The lid closes a small turret gearbox on a robot and holds the shaft's upper bearing. Datum: the housing's top face, on the shaft's axis; x forward, y left, in mm.

- Housing: 100 mm round, centred at x = -10, cut flat at y = 36; bore 46 mm; M4 threads at (-43, -23), (-50, 8), (19, -28), (19, 28).
- A plate on the flat stands 2 mm above the datum.
- Bearing 6002 (15 x 32 x 9 mm), lower face 3 mm below the datum, radial load about 1,000 N.
- The shaft is 20 mm thick above the bearing. Its turning flange, 50 mm across, has its underside at 9 mm.
- A ring magnet, 50 to 58 mm across, surrounds the flange at the same height. A sensor, 4 mm in diameter, must end 1 mm below it at (0, 28).
- Keep rain out between lid and flange.
- 60 a year.

The lid must hold a bearing true to the housing's bore and seal against a turning flange. I mill it from 6061-T6 and anodise it with the fits masked.

It is 8 mm thick, which leaves 1 mm to the flange. A spigot of 45.95 mm reaches 3 mm into the housing's 46 mm bore and centres it. The bearing seat runs up through the spigot, 9 mm deep, and ends at a 2 mm lip with a 27 mm hole, which clears the shaft. On the seat, 1,000 N makes only 3.5 MPa.

A 44 x 2.5 mm O-ring lies in a groove 1 mm deep under the flange. Across the 1 mm gap it is squeezed by 0.5 mm. Its drag also steadies the turret against gear play.

The sensor's 4.1 mm hole lies just outside the groove, and the sensor ends flush with the top. It is glued in all round, as rain would otherwise run past it into the gearbox. The outline follows the housing, with a flat for the plate. This flat lies 0.3 mm behind the housing's, at y = 35.7. At y = 36 it would leave the plate no gap: the play in the screw holes lets the lid turn, and it would then stand about 0.2 mm proud and hold the plate off the housing. The upper edge is rounded 5 mm, except along the flat.

The model, in CadQuery:

```python
"""Turret lid, the way up it is fitted. The housing's top face, the brief's datum, is at z = 136."""

import cadquery as cq

CLEAR = {2.5: 2.9, 3: 3.4, 4: 4.5, 5: 5.5, 6: 6.6, 8: 9}
LEAD_IN = 0.5  # chamfer at the mouth of the bearing's seat
RUN = 0.05  # clearance in the housing's bore, taken off the spigot
M7 = 0.01
O_RINGS = {"Housing seal": (52, 2), "Turret seal": (44, 2.5), "Microphone seal": (10, 2), "Gearbox seal": (69.5, 2), "Cap seal": (33, 2)}  # bore and cord
O_RING_SQUEEZE = 0.5
FLANGE_Y = 36
PLATE_GAP = 0.3  # from the plate to the lid's flat, as play in the screw holes lets the lid turn
PAN_TOP = 136
DRUM_X = -10
DRUM_R = 50
DRUM_EDGE = 5
PAN_BEARINGS = (100, 133)
PAN_ROOM = 46
TURN_SENSOR_Y = 28
TURN_SENSOR_D = 4
PAN_LID_SCREWS = [(-43, -23), (-50, 8), (19, -28), (19, 28)]


def seal_groove_sizes(seal, gap=0):
    """Inner diameter, outer diameter and depth of the groove for an O-ring that seals across gap."""
    bore, cord = O_RINGS[seal]
    return bore - 0.6, round(bore - 0.6 + 2.7 * cord, 1), cord - O_RING_SQUEEZE - gap


def drum(low, high, edge):
    """The lid's round body, with a flat for the plate beside it."""
    beyond_flat = cq.Workplane("XY", origin=(-2 * DRUM_R, FLANGE_Y - PLATE_GAP, low - 1)).box(
        3 * DRUM_R, DRUM_R, high - low + 2, centered=False
    )
    return (
        cq.Workplane("XY", origin=(DRUM_X, 0, low))
        .circle(DRUM_R)
        .extrude(high - low)
        .faces(">Z")
        .edges()
        .fillet(edge)
        .cut(beyond_flat)
    )


def make_turret_lid(edge=DRUM_EDGE):
    bottom = cq.Workplane("XY", origin=(0, 0, PAN_BEARINGS[1]))
    top = cq.Workplane("XY", origin=(0, 0, PAN_TOP + 8))
    spigot = bottom.circle((PAN_ROOM - RUN) / 2).extrude(4)
    seat = bottom.circle((32 - M7) / 2).extrude(9)
    inner, outer, depth = seal_groove_sizes("Turret seal", 1)  # the ring's drag on the flange keeps the aim within the backlash

    return (
        drum(PAN_TOP, PAN_TOP + 8, edge)
        .union(spigot)
        .cut(seat)
        .faces("<Z")
        .edges(cq.selectors.RadiusNthSelector(0))
        .chamfer(LEAD_IN)
        .copyWorkplane(top)
        .pushPoints([(0, 0)])
        .hole(27)
        .pushPoints([(0, TURN_SENSOR_Y)])
        .hole(TURN_SENSOR_D + 0.1)
        .pushPoints([(0, 0)])
        .circle(outer / 2)
        .circle(inner / 2)
        .cutBlind(-depth)
        .pushPoints(PAN_LID_SCREWS)
        .hole(CLEAR[4])
    )


result = make_turret_lid()
```
